Air, oxygen, nitrogen and carbon dioxide for a cell culture are switched and metered on one manifold behind a cabinet's side panel. Datum: the lowest inlet, on the panel's inner face; y back, z up.
- Inlets G1/8 at y 0, z 0, 32, 64 and 96.
- Opposite each, a cartridge valve: M12x1, 19 mm deep in an 11 mm cavity. Its 8 mm nose seals on the floor; gas leaves at its side.
- Flow controller on the face away from the panel: inlet y 36, z 120; outlet y 36, z 28; O-rings 8 x 2 mm; M4 screws 10.87 mm either side of each port.
- On the panel side: gas outlet G1/8 at y 36, z 28; relief valve G1/8 at y 36, z 64, on the controller's outlet side.
- Panel screws M4 at y -15, z 16 and y 48, z 91.
- Up to 0.69 bar and 4.5 L/min.
- Free room: y -29 to 147, z -25 to 151.
- 500 a year.

Four valves, a controller and a relief valve would need a nest of tube and joints. Drilled ways in one block replace it. I mill it from 6061-T6, 35 x 80 x 158 mm; every feature is a straight hole from one of five sides.

The 35 mm thickness follows from the valves: a 19 mm cavity and a 9.5 mm inlet port face each other, with 6.5 mm between their full diameters for the valve's seat and a 4 mm passage.

An 8.8 mm gallery runs through all four cavities and round the valves' noses. It is drilled 86 mm from each end, under ten diameters, so the drill stays true. A 7 mm cross bore leads to the controller.

The second column is two blind bores with solid metal between. The upper feeds the controller; the lower joins its outlet, the gas outlet and the relief valve, so the relief valve guards the culture's side. Screw plugs close the drilled ends.

O-ring seats 1.6 mm deep squeeze the 2 mm cord by 20%.

The part in CadQuery (millimetres):

```python
"""Gas manifold. The datum, the lowest inlet on the panel's inner face, is at (5, 132, 494); x points away from the panel."""

from math import radians, tan
import cadquery as cq

LEFT = (-1, 0, 0)
RIGHT = (1, 0, 0)
BACK = (0, 1, 0)
DOWN = (0, 0, -1)
UP = (0, 0, 1)
M4 = (4, 0.7)
M12_FINE = (12, 1)
G18 = (9.73, 0.907)
WALL = 5
X0 = WALL
BLOCK_T = 35
BLOCK_Y = (110, 190)
GAS_Z = (476, 634)
BLOCK_X = X0 + BLOCK_T
GAS_Y, GAS_INLETS = 132, [590 - 32 * k for k in range(4)]
FLOW_Y, FLOW_PORTS, FLOW_SCREWS, OUTLET_Z, RELIEF_Z = 168, 92, 21.74, 522, 558
FLOW_Z = [OUTLET_Z + FLOW_PORTS, OUTLET_Z]
VALVE_NOSE, GALLERY_X = 19, X0 + 21
BLOCK_SCREWS = {"gas": [(117, 510), (180, 585)]}
PORT, CAVITY, SEAL_SEAT, TAPPED = (8.8, 9.5, G18, 7.5), (11, VALVE_NOSE, M12_FINE, 8), (12, 1.6, None, 0), (3.3, 12, M4, 9.5)
FLAT_FLOORED = (CAVITY[0], SEAL_SEAT[0])
GAS_DRILLINGS = [
    *[(UP, (GALLERY_X, y, GAS_Z[1]), 8.8, GAS_Z[1] - z, G18, 7.5) for y, z in ((GAS_Y, RELIEF_Z - 10), (FLOW_Y, FLOW_Z[0] - 16))],
    *[(DOWN, (GALLERY_X, y, GAS_Z[0]), 8.8, RELIEF_Z + 4 - GAS_Z[0], G18, 7.5) for y in (GAS_Y, FLOW_Y)],
    *[(BACK, (GALLERY_X, BLOCK_Y[1], FLOW_Z[0] - 12), *hole) for hole in (PORT, (7, BLOCK_Y[1] - GAS_Y, None, 0))],
    *[(LEFT, (X0, GAS_Y, z), *hole) for z in GAS_INLETS for hole in (PORT, (4, 17, None, 0))],
    *[(RIGHT, (BLOCK_X, GAS_Y, z), *CAVITY) for z in GAS_INLETS],
    *[(RIGHT, (BLOCK_X, FLOW_Y, z), *hole) for z, deep in zip(FLOW_Z, (14, 26)) for hole in (SEAL_SEAT, (4, deep, None, 0))],
    *[(RIGHT, (BLOCK_X, FLOW_Y + s * FLOW_SCREWS / 2, z), *TAPPED) for z in FLOW_Z for s in (-1, 1)],
    (LEFT, (X0, FLOW_Y, OUTLET_Z), *PORT),
    *[(LEFT, (X0, FLOW_Y, RELIEF_Z), *hole) for hole in (PORT, (4, 20, None, 0))],
    *[(LEFT, (X0, y, z), *TAPPED) for y, z in BLOCK_SCREWS["gas"]],
]


def seat(point, way=UP):
    """A place whose z axis points the given way."""
    return cq.Location(cq.Plane(point, BACK if way[0] else RIGHT, way))


def spun(profile):
    """The solid that corners (r, z) sweep about z."""
    return cq.Workplane("XZ").polyline(profile).close().revolve(360, (0, 0, 0), (0, 1, 0))


def ported_block(drillings):
    body = cq.Workplane(origin=(X0, near, low)).box(BLOCK_T, far - near, high - low, centered=False)
    for way, at, d, deep, thread, threaded in drillings:
        point = 0 if d in FLAT_FLOORED else d / 2 * tan(radians(20))
        if thread:
            mouth = [(thread[0] / 2, 0), (thread[0] / 2, -threaded), (d / 2, -threaded)]
        else:
            mouth = [(d / 2, 0)]
        drill = spun([(0, 0), *mouth, (d / 2, -deep), (0, -deep - point)])
        body = body.cut(cq.Workplane(obj=drill.val().moved(seat(at, way))))
    return body


(near, far), (low, high) = BLOCK_Y, GAS_Z

result = ported_block(GAS_DRILLINGS)
```
